- Clamps a grating holder to a prism table by hand, so that it can be shifted or taken off in seconds.
- Two per instrument, 1,200 a year.
- Datum: the table's top face. The plate is 4 mm thick and tapped M4 right through; nothing lies within 10 mm below it.
- The holder's foot on top is 6 mm thick, with a slot 4.5 mm wide and 12 mm long.
- With the table right down, as it is set for a grating, the light beam's lower edge passes 18.5 mm above the datum and may cross the part's position as the table turns.
- Finger torque only; dry hands, frequent use.

Fingers want a tall head, but the beam sets its limit: 18.5 mm less the 6 mm foot leaves 12.5 mm. The head is 12 mm high including its low dome, and so stays just under the light.

At 10.5 mm across it spans the 4.5 mm slot with about 3 mm of bearing on each side. A straight knurl of 1 mm pitch runs up the head for grip.

The M4 stud is 10 mm long, through 6 mm of foot and the whole 4 mm of plate, ending flush underneath. A relief below the head lets it pull down flat.

Head and stud are turned in one from C360 brass, which runs well in an aluminium thread. The head is chromed; the thread is masked, as plating would make it tight.

The part in FreeCAD (millimetres):

```python
"""Thumbscrew. z = 0 is the underside of its head, 6 mm above the table's top face."""

import FreeCAD as App
import Part
from FreeCAD import Vector
from math import asin, cos, pi, sin

TABLE_T = 4
HOLDER_T = 6
THUMB_D = 10.5
THUMB_H = 12
PITCH = {2: 0.4, 2.5: 0.45, 3: 0.5, 4: 0.7, 5: 0.8, 6: 1, 8: 1.25, 10: 1.5, 12: 1.75}


def knurl(d, z0, z1, pitch=1, depth=0.3):
    """The grooves of a straight knurl."""
    count = round(pi * d / pitch)
    r = d / 2
    profile = Part.makePolygon([
        Vector(r - depth, 0, z0),
        Vector(r + 0.1, -depth - 0.1, z0),
        Vector(r + 0.1, depth + 0.1, z0),
        Vector(r - depth, 0, z0),
    ])
    groove = Part.Face(profile).extrude(Vector(0, 0, z1 - z0))
    return [
        groove.rotated(Vector(0, 0, 0), Vector(0, 0, 1), (180 + 360 * i) / count)
        for i in range(count)
    ]


def domed_stud(d, height, rise, length):
    thread, pitch = 4, PITCH[4]
    root = thread - 1.4 * pitch
    relief = max(1.6 * pitch, 1.1)

    # spherical crown
    radius = ((d / 2) ** 2 + rise**2) / (2 * rise)
    half_angle = asin(d / 2 / radius) / 2
    crown_mid = Vector(radius * sin(half_angle), 0, height - radius + radius * cos(half_angle))

    top = Vector(0, 0, height)
    rim = Vector(d / 2, 0, height - rise)
    outline = Part.makePolygon([
        top,
        Vector(0, 0, -length),
        Vector(root / 2, 0, -length),
        Vector(thread / 2, 0, -length + 0.7 * pitch),
        Vector(thread / 2, 0, -relief),
        Vector(root / 2, 0, -relief),
        Vector(root / 2, 0, 0),
        Vector(d / 2, 0, 0),
        rim,
    ])
    crown = Part.Arc(rim, crown_mid, top).toShape()
    profile = Part.Face(Part.Wire(outline.Edges + [crown]))
    return profile.revolve(Vector(0, 0, 0), Vector(0, 0, 1), 360)


screw = domed_stud(THUMB_D, THUMB_H, 1.5, HOLDER_T + TABLE_T)
screw = screw.cut(knurl(THUMB_D, 0, THUMB_H, 1)).removeSplitter()

result = screw
Part.show(result)
```
